This plate is the backbone of a small four-rotor camera drone, 3,000 a year, where price counts before the last gram. From the midpoint between the rotors (x right, y forward, mm) it carries motors at (±67.5, ±50), each on four M2 screws on a 9 or 12 mm circle with a 4 mm clip hanging below its face; M3 posts at (±17, 49) and (±12.5, −51); control boards on M3 screws, 20 mm square about (0, 15.2); a 12 W video unit on 3 mm round spacers with M1.6 screws, 25.5 mm square about (0, −26); and a nose piece on M2 screws at (±14, 79.7). Each rotor lifts 4 N, and 150 N pushed up beneath one motor must leave no bend.

The 150 N knock decides the thickness. An arm is weakest about 35.5 mm from the motor, where it is 10.5 mm wide; at 3 mm thick it sees 150 × 35.5 / 15.7 = 340 MPa. 7075-T6 yields near 500 MPa and costs far less than carbon sheet, so I route the plate, arms included, from 3 mm 7075, then tumble and anodise it.

Each motor gets four 2.2 mm slots that span both screw circles, and a 5 mm opening for its clip. The spacers stand in seats 3.05 mm wide and 1 mm deep, which locate them and leave 2 mm of plate below.

Windows in nose and hull take out weight where little load passes. A ring of openings under the video unit lets air reach its underside. All inner corners are rounded for the cutter.

The part in CadQuery (millimetres):

```python
"""Bottom plate. One plate with four arms."""

import math

import cadquery as cq

SIDES = (1, -1)
MOTOR_X, MOTOR_Y = 67.5, 50
BOTTOM_T = 3
FRONT_POST, REAR_POST, NOSE_SCREW = (17, 49), (12.5, -51), (14, 79.7)
M3_CLEAR, M2_CLEAR, M16_CLEAR, SPARE_HOLE = 3.2, 2.2, 1.8, 2
STACK_Y, STACK_PITCH, SPARE_STACK_Y = 15.2, 20, 23
VIDEO_Y, VIDEO_PITCH = -26, 25.5
MOTOR_PCD, MOTOR_PCD_WIDE, MOTOR_CLOCK, CLIP_HOLE = 9, 12, 51, 5
ARM = [(34, 50.7, 55), (54.5, 51.3, 20), (63.8, 59.7, 10), (78.6, 59.5, 3), (78.6, 55, 2), (76.3, 52.3, 2),
       (76.3, 41.2, 8.7), (65.3, 41.2, 8.7), (58.5, 43.9, 15), (17.6, 40, 11)]
NOSE_EDGE = [(3.5, 85.4, 15), (9.5, 83.7, 2), (11.5, 84.6, 2), (15, 84.6, 2), (17.2, 82, 2), (17.2, 68, 3), (14.6, 65.3, 1.5), (14.6, 57, 1.5)]
WAIST = [(17.6, 27, 2), (15.8, 23, 2), (15.8, 13, 2), (17.6, 9, 2), (17.6, -3, 2), (15.8, -7, 2), (15.8, -23, 2), (17.6, -27, 2)]
TAIL_EDGE = [(19.5, -55, 20), (10.5, -55, 8), (5, -52, 8)]
NOSE_WINDOW = [(0, 70.4, 1.2), (7.5, 66.5, 1.2), (7.5, 58.3, 1.2), (0, 54.4, 1.2)]
SIDE_WINDOW = [(2.6, 32.2, 1.2), (9.5, 31, 1.2), (10.4, 36, 3), (12.8, 41.6, 1.2), (9.7, 44.5, 3), (8, 51.3, 1.2), (2.6, 50.5, 1.2)]
VENT_D, VENT_RING, VENT_WEB = 8.6, (6.4, 9.6), 3.4
WINDOW_R = 0.8
SPACER_SEAT = (3.05, 1)


def both(points):
    """Points of the right side, and their twins on the left."""
    return [(side * x, *rest) for x, *rest in points for side in SIDES]


def whole(half):
    """A closed outline from its right half."""
    return half + [(-x, *rest) for x, *rest in reversed(half) if x]


def square(pitch, y=0):
    return both([(pitch / 2, y + way * pitch / 2) for way in SIDES])


def outline(points):
    """A closed wire through (x, y, corner radius)."""
    wire = cq.Workplane("XY")
    for i, (x, y, r) in enumerate(points):
        corner = cq.Vector(x, y)
        back = (cq.Vector(*points[i - 1][:2]) - corner).normalized()
        ahead = (cq.Vector(*points[(i + 1) % len(points)][:2]) - corner).normalized()
        half_angle = back.getAngle(ahead) / 2
        reach = r / math.tan(half_angle)
        start, end = corner + back * reach, corner + ahead * reach
        middle = corner + (back + ahead).normalized() * (r / math.sin(half_angle) - r)
        wire = wire.lineTo(start.x, start.y) if i else wire.moveTo(start.x, start.y)
        wire = wire.threePointArc((middle.x, middle.y), (end.x, end.y))
    return wire.close()


CORNERS = {"front right": (1, 1), "front left": (-1, 1), "rear left": (-1, -1), "rear right": (1, -1)}
BOTTOM_HOLES = {M3_CLEAR: both([FRONT_POST, REAR_POST]) + square(STACK_PITCH, STACK_Y),
                M2_CLEAR: both([NOSE_SCREW]),
                SPARE_HOLE: square(STACK_PITCH, VIDEO_Y) + square(VIDEO_PITCH, SPARE_STACK_Y),
                VENT_D: [(0, VIDEO_Y)]}

edge = NOSE_EDGE + ARM + WAIST + [(x, -y, r) for x, y, r in reversed(ARM)] + TAIL_EDGE
plate = outline(whole(edge)).extrude(BOTTOM_T)
for window in (whole(NOSE_WINDOW), SIDE_WINDOW, [(-x, y, r) for x, y, r in SIDE_WINDOW]):
    plate = plate.cut(outline(window).extrude(BOTTOM_T))

vent = (
    cq.Workplane("XY")
    .circle(VENT_RING[1])
    .circle(VENT_RING[0])
    .extrude(BOTTOM_T)
    .cut(cq.Workplane("XY").box(VENT_WEB, 3 * VENT_RING[1], 3 * BOTTOM_T))
    .cut(cq.Workplane("XY").box(3 * VENT_RING[1], VENT_WEB, 3 * BOTTOM_T))
    .edges("|Z")
    .fillet(WINDOW_R)
)
plate = plate.cut(vent.translate((0, VIDEO_Y, 0)))

for sx, sy in CORNERS.values():
    pad = (
        cq.Workplane("XY", origin=(sx * MOTOR_X, sy * MOTOR_Y, 0))
        .circle(CLIP_HOLE / 2)
        .polarArray((MOTOR_PCD + MOTOR_PCD_WIDE) / 4, sx * sy * MOTOR_CLOCK, 360, 4)
        .slot2D((MOTOR_PCD_WIDE - MOTOR_PCD) / 2 + M2_CLEAR, M2_CLEAR)  # M2 on a 9 or 12 circle
        .extrude(BOTTOM_T)
    )
    plate = plate.cut(pad)

for d, places in BOTTOM_HOLES.items():
    plate = plate.faces(">Z").workplane(origin=(0, 0, BOTTOM_T)).pushPoints(places).hole(d)

plate = (
    plate.faces(">Z")
    .workplane(origin=(0, 0, BOTTOM_T))
    .pushPoints(square(VIDEO_PITCH, VIDEO_Y))
    .cboreHole(M16_CLEAR, *SPACER_SEAT)  # seats of the video spacers
)

result = plate
```
